This door closes half of a cabinet's long side and swings 180° for service. Its share of the opening is 840 mm wide, from the hinge-side leg to the neighbouring door's line, and 560 mm high. From the leg's face at mid-height, two hinges take M5 screws 20 mm across, at 161 and 205 mm above and below. The lock's centre is 735 mm across; its body is 25.4 by 99.4 mm, with M4 screws 58 mm above and below. At the free edge a foam strip starts 18 mm behind the door's outer face, with a steel bar 24 mm behind it, and should be squeezed by about 2 mm. An earth strap arrives at mid-height on the hinge side. Indoors, opened by hand; 160 a year.

A flat sheet this large would flap, and it has to reach back to the foam anyway. Folding all four edges 20 mm deep answers both: the flanges stiffen the panel, and the free one presses 2 mm into the strip, 4 mm short of the bar.

The pan is 837 x 556 mm, which leaves 2 mm at the leg, top and bottom, and 1 mm to the line shared with the next door. In 1.5 mm DC01 it weighs about 6 kg, light enough for two hinges.

Laser cutting makes the 26 x 100 mm lock window and all face holes before bending, with no tool of its own. The corners are relieved so that the four folds do not meet. The earth stud's 4 mm hole is in the hinge-side flange, so no stud shows on the face.

The part in CadQuery (millimetres):

```python
"""Door.

The origin is the middle of its outer face, 420.5 from the leg's face; x points away from the hinges, y up, z into the cabinet.
DOOR_Y, HINGE_Y and LOCK_Y count from the leg's far side, 50 before that face.
"""

import cadquery as cq


def pm(half, about=0):
    """The pair of values on either side of a middle."""
    return (about - half, about + half)


CLEAR = {3: 3.4, 4: 4.5, 5: 5.5, 6: 6.6, 8: 9, 10: 11}
DECK_Z, DECK_T = 800, 10
TUBE = 50
FRAME_BOTTOM, FRAME_TOP = 130, DECK_Z - DECK_T
FRAME_H = FRAME_TOP - FRAME_BOTTOM
OPENING_H = FRAME_H - 2 * TUBE
SHEET = 1.5
PANEL_H = OPENING_H - 4
DOOR_W, DOOR_DEPTH, DOOR_GAP = 837, 20, 2
DOOR_Y = TUBE + DOOR_GAP + DOOR_W / 2
HINGE_Y = 51
HINGE_Z = pm(183)
HINGE_HOLE = 19
HINGE_HOLE_Z = pm(22)
LOCK_Y, LOCK_WINDOW, LOCK_HOLE_Z = 785, (26, 100), pm(58)
DOOR_EARTH = (-DOOR_W / 2, 0, 12)


def folded(plane, across, depth, t, half):
    """A sheet with a flange up at either side, bent to an inside radius of one thickness."""
    x = across / 2
    return (
        cq.Workplane(plane)
        .moveTo(-x, depth)
        .lineTo(-x, 2 * t)
        .tangentArcPoint((2 * t, -2 * t))
        .lineTo(x - 2 * t, 0)
        .tangentArcPoint((2 * t, 2 * t))
        .lineTo(x, depth)
        .lineTo(x - t, depth)
        .lineTo(x - t, 2 * t)
        .tangentArcPoint((-t, -t))
        .lineTo(-x + 2 * t, t)
        .tangentArcPoint((-t, t))
        .lineTo(-x + t, depth)
        .close()
        .extrude(half, both=True)
    )


def pan(length, width, depth, t=SHEET):
    """A sheet with its outer face on z = 0 and four flanges up, relieved at the corners."""
    relief = 2 * t + 0.5
    return folded("XZ", length, depth, t, width / 2 - relief).union(
        folded("YZ", width, depth, t, length / 2 - relief)
    )


def drill(points, d):
    """Round cutters through the door's sheet."""
    return cq.Workplane("XY").pushPoints(points).circle(d / 2).extrude(SHEET)


lock = LOCK_Y - DOOR_Y
hinge = HINGE_Y + HINGE_HOLE - DOOR_Y
window = (
    cq.Workplane("XY")
    .box(*LOCK_WINDOW, SHEET, centered=(True, True, False))
    .edges("|Z")
    .fillet(2)
    .translate((lock, 0, 0))
)

door = (
    pan(DOOR_W, PANEL_H, DOOR_DEPTH)
    .cut(drill([(hinge, z + dz) for z in HINGE_Z for dz in HINGE_HOLE_Z], CLEAR[5]))
    .cut(window)
    .cut(drill([(lock, z) for z in LOCK_HOLE_Z], CLEAR[4]))
    .cut(cq.Workplane("YZ", origin=DOOR_EARTH).circle(4 / 2).extrude(SHEET))  # for a self-clinching stud
)

result = door
```
